Inside the rear left corner of a solvent-pumping instrument sits the mains inlet. Design the wall that shuts it off from the wet side. We need 600 a year.

Positions are x from the cabinet's middle, y forward from the rear face, z up from the bench. The steel floor's top is at z 11.2. The rear panel's inner face is at y 1.2, and a steel bulkhead's rear face is at y 70. Below z 118.5 the bulkhead is open from x -162.9 to x 75.1, towards the wet side. The bulkhead's own return closes the left side, with its bend starting at x -175.1.

The inlet is centred at x -140, z 47. It reaches up to z 78, and its live tabs come no nearer than x -132.6. An earth stud at x -119, z 77 has a nut 8 mm over corners. On the wet side, tube fittings at x -102 have ring nuts of 15 mm. Mains wires leave upwards to a tie on the bulkhead at z 142. Solvent may lie on the floor.

The wall has to pass between the earth stud's nut, which ends at x -115, and the ring nuts, which begin at x -109.5. A single sheet fits there: 1.2 mm steel with its outer face at x -111. That leaves 1.5 mm to the ring nuts, 2.8 mm to the stud's nut and 20 mm to the live tabs.

It is laser-cut and bent once, with a 1.5 mm inside radius. The first leg runs forward from 0.3 mm short of the rear panel, so the panel can close. The second leg closes the bulkhead's opening behind the inlet. It overlaps the bulkhead by about 12 mm above the opening and to its left, which gives it a face to weld to, and stops 0.5 mm before the bulkhead's bend. The lower edge stands on the floor, where a sealed weld keeps solvent from running under it. The top is at z 130, 52 mm above the inlet and 12 mm below the tie, so the wires need no hole in it. It is powder coated together with the welded chassis.

The part in build123d (millimetres):

```python
"""Mains wall."""

from math import radians, tan
from build123d import *

HALF = 179
FLOOR = 10
T = 1.2
BEND_R = 1.5
SET, INNER, DECK = T + BEND_R, HALF - T, FLOOR + T
BACK_Y = 70
MAINS_X = -111
MAINS_TOP = 130


def rounded_line(points, r=None):
    """A line through the points with its corners rounded; without a radius, as widely as the legs allow."""
    points = [Vector(p) for p in points]
    end = points[0]
    for a, b, c in zip(points, points[1:], points[2:]):
        before, after = (b - a).normalized(), (c - b).normalized()
        reach = r * tan(radians(before.get_angle(after)) / 2) if r else 0.48 * min((b - a).length, (c - b).length)
        Line(end, b - before * reach)
        TangentArc(b - before * reach, end := b + after * reach, tangent=before)
    Line(end, points[-1])


def folded(plane, points, length, t=T, r=BEND_R):
    """Sheet whose outer face follows the points, turning left at each bend."""
    with BuildSketch(plane) as section:
        with BuildLine():
            rounded_line(points, r + t)
            offset(amount=t, side=Side.LEFT)
        make_face()
    extrude(section.sketch, length, dir=plane.z_dir)


with BuildPart() as wall:
    folded(Plane.XY.offset(DECK), [(MAINS_X, 1.5), (MAINS_X, BACK_Y), (SET + 0.5 - INNER, BACK_Y)], MAINS_TOP - DECK)

result = wall.part
```
